In the base of an indoor robot a 3.9 kg battery, 150 wide, 128 long and 104 mm high, is raised from below through a window in the chassis plate. This part stops it from above through a foam pad that is 3.5 mm thick when squeezed, and carries the power board over it. Take the middle of the window, at the plate's top face, as datum: the battery's top ends 100 mm up, and M4 threads in the plate lie at ±92 across and ±47 along. The board has 3.2 mm holes at ±67 and ±49 and needs 6 mm of air below it. The battery's plug hangs under the part on two M3 screws, 23 and 49 mm to the right and 50 mm toward the front, as seen from the front, where the robot's doors are. Wheel arms limit the width to ±105 mm. Allow for a 3 g jolt, 115 N upward. 2,000 a year.

A bridge over the battery does all three jobs: it stops the pack, carries the board and holds the plug. One strip of 2 mm steel, laser-cut and folded four times, makes it without a tool of its own, and is then zinc plated.

The sides stand 152 mm apart inside, 1 mm clear of the battery at each side, and the underside lies 103.5 mm up to leave the pad its 3.5 mm. The feet turn outward to ±100 mm, inside the wheel arms, with 4.5 mm holes over the plate's threads.

The strip is 112 mm long, enough for the board's holes at ±49. A jolt of 115 N at mid-span gives at most 115 × 152 / 4 = 4,370 N mm on 112 × 2 mm, or 59 MPa, well under the steel's 235.

Four 4.2 mm holes take self-clinching standoffs, so nothing projects beneath them towards the battery. The standoffs are 8 mm long, counted from the underside of the 2 mm sheet, and so hold the board 6 mm above it. Two 3.4 mm holes let the plug be screwed on from above.

The part in CadQuery (millimetres):

```python
"""Battery hood. Its origin lies under its feet, in the middle of the window; seen from the front, +x is right, -y is toward the viewer and z is up."""

import cadquery as cq

BASE_FOOT = 36
THIN_T = 2
CHASSIS_T = 4
CHASSIS_TOP = BASE_FOOT + CHASSIS_T
BATTERY = (150, 128, 104)
PAD_FITTED = 3.5
PLUG_AT = (36, -54.5)
PLUG_HOLES = 26
PLUG_SCREW_Y = -50
HOOD_TOP = BASE_FOOT + BATTERY[2] + PAD_FITTED + THIN_T
HOOD_W, HOOD_SCREWS = 112, [(x, y) for x in (-92, 92) for y in (-47, 47)]
POWER_BOARD = (144, 108)
BOARD_EDGE = 5
CLEAR = {3: 3.4, 4: 4.5, 5: 5.5, 6: 6.6, 8: 9}  # clearance holes
SIDES = (1, -1)


def grid(x, y, about=(0, 0)):
    """The four corners of a hole pattern."""
    return [(about[0] + i * x / 2, about[1] + j * y / 2) for i in (-1, 1) for j in (-1, 1)]


def board_holes(size, about=(0, 0)):
    return grid(size[0] - 2 * BOARD_EDGE, size[1] - 2 * BOARD_EDGE, about)


def along(*corners):
    """Picks the edges that run through these corners of the section, on either side."""

    def picked(edge):
        c = edge.Center()
        return any(abs(abs(c.x) - x) < 0.01 and abs(c.z - z) < 0.01 for x, z in corners)

    return picked


HOOD_FOOT = HOOD_SCREWS[-1][0] + 8
STANDOFF_D = {3: 4.2, 4: 7.1}  # holes for self-clinching standoffs
PLUG_SCREWS = [(PLUG_AT[0] + s * PLUG_HOLES / 2, PLUG_SCREW_Y) for s in SIDES]

side, top = BATTERY[0] / 2 + 1, HOOD_TOP - THIN_T - CHASSIS_TOP
inside = [(-HOOD_FOOT, 0), (-side, 0), (-side, top), (side, top), (side, 0), (HOOD_FOOT, 0)]
outside = [
    (HOOD_FOOT, THIN_T),
    (side + THIN_T, THIN_T),
    (side + THIN_T, top + THIN_T),
    (-side - THIN_T, top + THIN_T),
    (-side - THIN_T, THIN_T),
    (-HOOD_FOOT, THIN_T),
]

hood = (
    cq.Workplane("XZ")
    .polyline(inside + outside)
    .close()
    .extrude(HOOD_W / 2, both=True)
)

# Inner, then outer radii of the bends
hood = hood.edges("|Y").filter(along((side + THIN_T, THIN_T), (side, top))).fillet(THIN_T)
hood = hood.edges("|Y").filter(along((side, 0), (side + THIN_T, top + THIN_T))).fillet(2 * THIN_T)

hood = (
    hood.faces(">Z")
    .workplane(origin=(0, 0, 0))
    .pushPoints(HOOD_SCREWS)
    .hole(CLEAR[4])
    .pushPoints(board_holes(POWER_BOARD))
    .hole(STANDOFF_D[3])
    .pushPoints(PLUG_SCREWS)
    .hole(CLEAR[3])
)

result = hood
```
